This piece keeps order at the live end of a 13-cell, 48 V drone battery, so the stack can be welded, wired and tested before it goes into its case.

The pouch cells stand side by side at 7.1 mm pitch. Each has two tabs, 0.4 mm thick and 12 mm long, centred 18 mm above and below its middle. The plus tab is 18 mm wide, the minus 15 mm, and every other cell is turned over. Aluminium links, 6.7 mm wide and 15 mm high, join neighbours over the tabs' outer 8 mm.

A management board lies 14 mm from the cells' ends, on 2 mm terminal bars with M4 screws 32 mm either side of centre. The battery plug, 44 wide, 12 long and 13 mm high, stands in the case's floor, centred 13 mm from the cells' ends. It passes through the 2 mm floor, so 11 mm of it stand inside, and its flange, 50 mm wide, 14 mm long and 2 mm thick, lies on the floor. It must float slightly. The floor is 46.5 mm below the cells' middle, and the case is 94 mm wide there.

The cells swell by 8 %. Build: 100 a year.

Wrong polarity is the worst mistake possible here, so the slots prevent it. They are 18.8 and 15.8 mm high, and an 18 mm plus tab cannot enter a minus slot. Each is 1 mm wide for a 0.4 mm tab, which leaves some room as the cells swell.

I print it in PA12: it insulates, and 26 slots with ribs and posts need no tool at this volume. The plate is 2 mm thick and stands off the cells on a 2 mm bar, which fills the 4 mm left behind the links. Twelve ribs, 2 mm thick, separate each link from the next in its row. They stop 0.5 mm short of the board to leave room for an insulating film.

Two 9 mm posts take threaded inserts for the terminal screws, so tightening them doesn't pull on the welds. A tongue reaches down to the floor, and two arms hold the plug with 0.2 mm of play each side, so that it finds its own hole in the case. They stop it sideways and upward only. Until it stands in the case, its leads to the board alone keep it from dropping or sliding out away from the cells, so wire it before you lift the stack.

CAD program (build123d, mm):

```python
"""Tab carrier. The tabs stand through its slots, with a rib between each link and the next. It carries the manager and the plug, so all is wired before the stack goes in.
The origin is level with the cells' middle, on the face that the links lie on, 4 mm from the cells' ends; x runs across the cells, y down and z away from them."""

from math import atan2, tan
from build123d import *

SIDES = (-1, 1)  # left, right
CUT = Mode.SUBTRACT
WALL = 2
BAY_W = 57
PACK_W = BAY_W + WALL
CELL, CELLS, CELL_U, CELL_PITCH = (204, 6.4, 93), 13, 32, 7.1
TAB, TAB_Z, TAB_WIDTHS = (12, 0.4), 18, {1: 18, -1: 15}  # length, thickness; off the cell's middle; plus and minus differ, so a cell fits its slots one way only
CARRIER_T = 2
LINK_DEPTH = 8
BAR_SHEET = 2
BAR_Y = 32
COVER_FILM = 0.5
PLUG_U = -83
PLUG = (12, 44, 13)
LEG_INSERT = (5, 6)


def outline(points, r=0.0, grow=0.0):
    """A polygon in the xy plane, grown by that much, with rounded corners; a point may bring its own radius."""
    ring = lambda items: zip((items[-1], *items), items, (*items[1:], items[0]))
    points = list(points) if sum(a[0] * b[1] - b[0] * a[1] for _, a, b in ring(points)) > 0 else list(points)[::-1]
    corners, edges, ends = [], [], []
    for before, here, after in ring(points):
        m, n = (Vector(q[1] - p[1], p[0] - q[0]).normalized() for p, q in ((before, here), (here, after)))
        half = atan2(abs(m.cross(n).Z), m.dot(n)) / 2
        corners.append((Vector(here[:2]) + (m + n) * (grow / (1 + m.dot(n))), (here[2] if len(here) > 2 else r) * tan(half), half))
    for (a, run_a, _), (p, run, half), (b, run_b, _) in ring(corners):
        run *= min(1, *(0.999 * (q - p).length / (run + other + 1e-9) for q, other in ((a, run_a), (b, run_b))))
        start, end = (p + (q - p).normalized() * run for q in (a, b))
        if run > 1e-4:
            edges.append(Edge.make_three_point_arc(start, p + (start + end - p * 2).normalized() * (run * tan(half / 2)), end))
        ends.append((start, end) if run > 1e-4 else (p, p))
    edges += [Edge.make_line(a[1], b[0]) for _, a, b in ring(ends)]
    return Face(Wire(edges))


def oblong(length, width, r=0.0, x=0.0, y=0.0):
    return outline([(x + a * length / 2, y + b * width / 2) for a, b in ((-1, -1), (1, -1), (1, 1), (-1, 1))], r)


def disc(d, x=0.0, y=0.0):
    return Face(Wire.make_circle(d / 2, Plane((x, y, 0))))


def both(half):
    """The right half of a symmetric outline, completed."""
    return [*half, *((-p[0], *p[1:]) for p in half[::-1] if p[0])]


def prism(face, low, high, at=Plane.XY, mode=Mode.ADD):
    """The sketch, laid in that plane or place (or in each of a list) and extruded from low to high along its normal."""
    faces = [f if f.normal_at().Z > 0 else -f for f in (face if isinstance(face, list) else [face])]
    return extrude([place * Pos(0, 0, low) * f for place in places(at) for f in faces], high - low, clean=False, mode=mode)


def places(at):
    return [p.location if isinstance(p, Plane) else p for p in (at if isinstance(at, list) else [at])]


def block(x0, x1, y0, y1, z0, z1, mode=Mode.ADD, r=0.0, at=Plane.XY):
    return prism(oblong(abs(x1 - x0), abs(y1 - y0), r, (x0 + x1) / 2, (y0 + y1) / 2), z0, z1, at, mode)


def post(d, low, high, at=Plane.XY, mode=Mode.ADD):
    return prism(disc(d), low, high, at, mode)


def bore(d, low, high, at=Plane.XY):
    return post(d, low, high, at, CUT)


CELL_W, LINK_U = PACK_W + WALL + CELL[2] / 2, CELL_U - CELL[0] / 2 - TAB[0] + LINK_DEPTH
TERMINALS = [Pos(s * BAR_Y, 0) for s in SIDES]


def cell_y(k):
    return CELL_PITCH * (k - CELLS // 2)


def plus_up(k):
    """1 where a cell's plus tab is the upper one. Every other cell is turned over, so that each link joins a plus to the next minus."""
    return 1 - 2 * (k % 2)


floor, reach, half, fork = CELL_W - PACK_W - WALL, TAB_Z + 13, cell_y(CELLS - 1) + 3.3, PLUG[1] / 2 + 3
with BuildPart() as carrier:
    prism(outline(both([(half, -reach), (half, reach), (fork, reach), (fork, floor, 0)]), 2), -CARRIER_T, 0)
    block(-half + 2, half - 2, -2, 2, LINK_DEPTH - TAB[0], -CARRIER_T)  # bears on the cells
    prism([oblong(CARRIER_T, TAB_WIDTHS[1] + 2, 0, cell_y(k + 0.5), plus_up(k) * TAB_Z) for k in range(CELLS - 1)], 0, LINK_DEPTH + BAR_SHEET - COVER_FILM)
    post(9, 0, LINK_DEPTH, TERMINALS)
    for side in SIDES:
        block(side * (PLUG[1] / 2 - 2), side * fork, floor - PLUG[2], floor - WALL - 0.2, 0, LINK_U - PLUG_U + 4)
    block(-PLUG[1] / 2 - 0.2, PLUG[1] / 2 + 0.2, floor - PLUG[2] + WALL - 0.2, floor, 0, 20, CUT)  # the plug floats here, and finds its hole in the case
    bore(LEG_INSERT[0], 0, LINK_DEPTH, TERMINALS)
    prism([oblong(TAB[1] + 0.6, width + 0.8, 0, cell_y(k), -pole * plus_up(k) * TAB_Z) for k in range(CELLS) for pole, width in TAB_WIDTHS.items()],
          -CARRIER_T, 0, mode=CUT)

result = carrier.part
```
